A steel strap, 90 wide and 10 thick, reaches forward over a field machine's wheel and down in front of it, to carry a sheet guard. Alone it is too limber. Two of these parts stiffen it from beneath, 39 mm either side of its middle.

Measured forward and up from the wheel's axis, the strap's underside runs:
- from (-80, 530) level to a bend at (247, 530), inside radius 25;
- from there straight to (660, -148).

The needs:
- The guard's tip, 740 mm below the level underside, may be pushed back with 500 N, shared by both parts.
- The tyre's radius is 425 mm. Leave at least 30 mm for mud.
- The strap is bolted up near its rear end.
- Stones, wet leaves, washing.
- 32 pieces a year.

A 500 N push at the guard's tip, 740 mm below the level part, bends the bare strap with 370 N·m, or 247 MPa. It would also sway. Depth is the cheap cure, so each rib is a 6 mm S355 plate on edge, laser-cut to the strap's bent underside and welded on.

Along the level part the ribs are 50 mm deep. Strap and ribs together then see about 35 MPa, with some sixty times the strap's stiffness.

That depth can't continue down the slope. The strap passes the tyre at 62 mm, and a 50 mm rib would leave only 12. So the rib tapers to 25 mm at 330 mm down the slope from the bend, where about 35 mm stays free. The stress there is about 65 MPa. From there it runs out to 8 mm at the tip, as the bending does. Both edges turn the corner with a 25 mm radius, which on the upper edge matches the strap.

CAD program (build123d, mm):

```python
"""Guard rib in side view: x runs to the rear and y up from the ground; the wheel's axis lies at (-100, 425)."""

import math
from build123d import *

X = Vector(1, 0, 0)
Z = Vector(0, 0, 1)
SHELF_Z = 965
GUARD_Z = (215, 970)
NOSE_TOP = (115, -350)
NOSE_LOW = (45, -810)
NOSE_L = math.hypot(NOSE_TOP[1] - NOSE_LOW[1], GUARD_Z[1] - GUARD_Z[0])
NOSE_DOWN = Vector(0, NOSE_LOW[1] - NOSE_TOP[1], GUARD_Z[0] - GUARD_Z[1]) / NOSE_L
NOSE_OUT = NOSE_DOWN.cross(X)
NOSE_START = Vector(0, NOSE_TOP[1], GUARD_Z[1])
NOSE_KNOB = 780
GUARD_ARM, GUARD_ARM_BEND = (90, 10), 25
GUARD_RIB_T = 6
GUARD_RIB_H = (50, 25, 8)
GUARD_KNEE, GUARD_TIP, GUARD_ROOT_Y = NOSE_START + NOSE_DOWN * ((SHELF_Z - GUARD_Z[1]) / NOSE_DOWN.Z), NOSE_START + NOSE_DOWN * (NOSE_KNOB + 25), -20


def outline(points, radius=0):
    """A polygon with rounded corners."""
    area = sum(a[0] * b[1] - a[1] * b[0] for a, b in zip(points, [*points[1:], points[0]]))
    with BuildSketch() as shape:
        Polygon(*(points if area > 0 else points[::-1]), align=None)
        if radius:
            fillet(shape.vertices(), radius)
    return shape.sketch


def side_view(point):
    return point.Y, point.Z


t, (root, along, tip) = GUARD_ARM[1], GUARD_RIB_H
start, knee, end = Vector(0, GUARD_ROOT_Y, SHELF_Z - t), GUARD_KNEE - (Z + NOSE_OUT) * (t / (1 + NOSE_OUT.Z)), GUARD_TIP - NOSE_OUT * t
edge = [start, knee, end, end - NOSE_OUT * tip, knee + NOSE_DOWN * 330 - NOSE_OUT * along, knee - (Z + NOSE_OUT) * (root / (1 + NOSE_OUT.Z)), start - Z * root]
with BuildPart() as rib:
    with BuildSketch() as side:
        add(outline([side_view(p) for p in edge]))
        for corner in (edge[1], edge[5]):
            fillet(side.vertices().sort_by_distance(side_view(corner))[0], GUARD_ARM_BEND)
    extrude(amount=GUARD_RIB_T / 2, both=True)

result = rib.part
```
